This arm carries a friction motor beside a dolly's wheel and swings on a fixed 17.97 mm boss, where it has 10.2 mm between a collar and a washer. With the boss as datum, the motor's axis is 31.8 mm across and 9.6 mm up; its housing has a 21.97 mm spigot 10 mm long and four M3 screws on a 14 mm radius, the first at 65 degrees. The user must lock the swing by hand, without tools, against 1.0 N m from the drive, and it has to stop 25 degrees up and 20 down against the boss's post, whose sides are 15 mm either side of the datum. Make 500 a year, for indoor use.

The arm needs a pivot that can be clamped and a square seat for the motor. It is milled from 6061, with both bores cut from one side so that they are parallel. At 10 mm thick it keeps 0.2 mm of float on the boss and matches the spigot.

A 1.5 mm slit opens the 18 mm pivot bore upward. An M4 knob screw, 12.5 mm above the pivot, passes a clear hole in the outer jaw and threads into the solid side. The hub's wall beside the bore is only 3.5 mm, so that jaw bends shut with little force.

A 3 mm pin makes both stops. It must be 16.5 mm from the post's centreline at each end of a 45 degree swing, so its radius is 16.5 / cos 22.5 = 17.9 mm, and it sits at -2.5 degrees. Its hole is reamed 0.02 mm small. The motor's seat is 37 mm across, round a 22 mm bore and four 3.4 mm holes.

The model, in CadQuery:

```python
"""Motor arm. The origin is on the pivot, in the face toward the motor; z points to the wheel."""

from math import asin, atan2, cos, hypot, radians, sin, sqrt
import cadquery as cq

QUARTER, THREE_EIGHTHS = 6.35, 9.525  # 1/4-20 and 3/8-16 UNC, the tripod threads of ISO 1222
PITCH = {3: 0.5, 4: 0.7, 5: 0.8, 6: 1, QUARTER: 1.27, THREE_EIGHTHS: 1.5875}
TAP_DRILL = {3: 2.5, 4: 3.3, 5: 4.2, 6: 5, QUARTER: 5.1, THREE_EIGHTHS: 8}
CLEAR = {3: 3.4, 4: 4.5, 5: 5.5, QUARTER: 7, THREE_EIGHTHS: 10.5}
PIN_ROOM, PIN_GRIP = 0.3, 0.02  # under a dowel in its blind hole, and how much smaller the hole that holds it is reamed
WHEEL_D = 64
AXLE_Z = WHEEL_D / 2
CHEEK_W = 30
PIVOT_Z = 51
PIVOT_D = 18
ROLLER_TYRE_D = 24
ROLLER_ANGLE = 42
ROLLER_SQUEEZE = 1.2
ROLLER_DISTANCE = (WHEEL_D + ROLLER_TYRE_D) / 2 - ROLLER_SQUEEZE
MOTOR_X, MOTOR_Z = ROLLER_DISTANCE * cos(radians(ROLLER_ANGLE)), AXLE_Z + ROLLER_DISTANCE * sin(radians(ROLLER_ANGLE))
MOTOR_AT = (MOTOR_X, MOTOR_Z - PIVOT_Z)
MOTOR_ARM_T = 10
MOTOR_ARM_D = 37
MOTOR_ARM_HUB_R = 12.5
MOTOR_ARM_BLEND = 5
CLAMP_Z, CLAMP_EAR_TOP, CLAMP_SLIT, CLAMP_THREAD_L = 12.5, 17, 1.5, 13.5
SWING_LIFT, SWING_DROP = 25, 20  # degrees up, and down: the lower stop lets the roller follow 5 mm of wear
STOP_PIN = 3
STOP_PIN_IN = 6
STOP_R, STOP_ANGLE = (CHEEK_W + STOP_PIN) / 2 / cos(radians(SWING_LIFT + SWING_DROP) / 2), (SWING_DROP - SWING_LIFT) / 2
STOP_AT = (STOP_R * cos(radians(STOP_ANGLE)), STOP_R * sin(radians(STOP_ANGLE)))
GEARBOX_SCREW_R = 14
GEARBOX_SCREW_ANGLE = 65
NOSE_SPIGOT = 22

GEARBOX_SCREWS = [(GEARBOX_SCREW_R * cos(radians(GEARBOX_SCREW_ANGLE + a)), GEARBOX_SCREW_R * sin(radians(GEARBOX_SCREW_ANGLE + a))) for a in range(0, 360, 90)]


def motor_arm_body():
    """Hub and motor seat, joined by a tangent below and by the clamp's ear above."""
    below = atan2(MOTOR_AT[1], MOTOR_X) - asin((MOTOR_ARM_D / 2 - MOTOR_ARM_HUB_R) / hypot(*MOTOR_AT))
    tangent = [(x + r * sin(below), y - r * cos(below)) for (x, y), r in (((0, 0), MOTOR_ARM_HUB_R), (MOTOR_AT, MOTOR_ARM_D / 2))]
    ear_end = MOTOR_X - sqrt((MOTOR_ARM_D / 2) ** 2 - (CLAMP_EAR_TOP - MOTOR_AT[1]) ** 2)
    return (
        cq.Workplane("XY")
        .moveTo(-MOTOR_ARM_HUB_R, 0)
        .lineTo(-MOTOR_ARM_HUB_R, CLAMP_EAR_TOP)
        .lineTo(ear_end, CLAMP_EAR_TOP)
        .threePointArc((MOTOR_X + MOTOR_ARM_D / 2, MOTOR_AT[1]), tangent[1])
        .lineTo(*tangent[0])
        .threePointArc((-MOTOR_ARM_HUB_R * cos(radians(45)), -MOTOR_ARM_HUB_R * sin(radians(45))), (-MOTOR_ARM_HUB_R, 0))
        .close()
        .extrude(MOTOR_ARM_T)
        .edges("|Z")
        .edges(cq.selectors.NearestToPointSelector((ear_end, CLAMP_EAR_TOP, MOTOR_ARM_T / 2)))
        .fillet(MOTOR_ARM_BLEND)
    )


part = (
    motor_arm_body()
    .copyWorkplane(cq.Workplane("XY", origin=(0, 0, MOTOR_ARM_T)))
    .pushPoints([(0, 0)])
    .hole(PIVOT_D, MOTOR_ARM_T)
    .pushPoints([STOP_AT])
    .hole(STOP_PIN - PIN_GRIP, STOP_PIN_IN + PIN_ROOM)
    .copyWorkplane(cq.Workplane("XY", origin=(*MOTOR_AT, MOTOR_ARM_T)))
    .pushPoints([(0, 0)])
    .hole(NOSE_SPIGOT, MOTOR_ARM_T)
    .pushPoints(GEARBOX_SCREWS)
    .hole(CLEAR[3], MOTOR_ARM_T)
)

clamp_thread_end = MOTOR_ARM_HUB_R + CLAMP_THREAD_L
part = (
    part.copyWorkplane(cq.Workplane("ZY", origin=(-MOTOR_ARM_HUB_R, CLAMP_Z, MOTOR_ARM_T / 2)))
    .pushPoints([(0, 0)])
    .hole(CLEAR[4], MOTOR_ARM_HUB_R)
    .pushPoints([(0, 0)])
    .hole(4, clamp_thread_end)
    .pushPoints([(0, 0)])
    .hole(TAP_DRILL[4], clamp_thread_end + 3 * PITCH[4])
)

result = part.cut(cq.Workplane("XY").box(CLAMP_SLIT, CLAMP_EAR_TOP, MOTOR_ARM_T, centered=(True, False, False)))
```
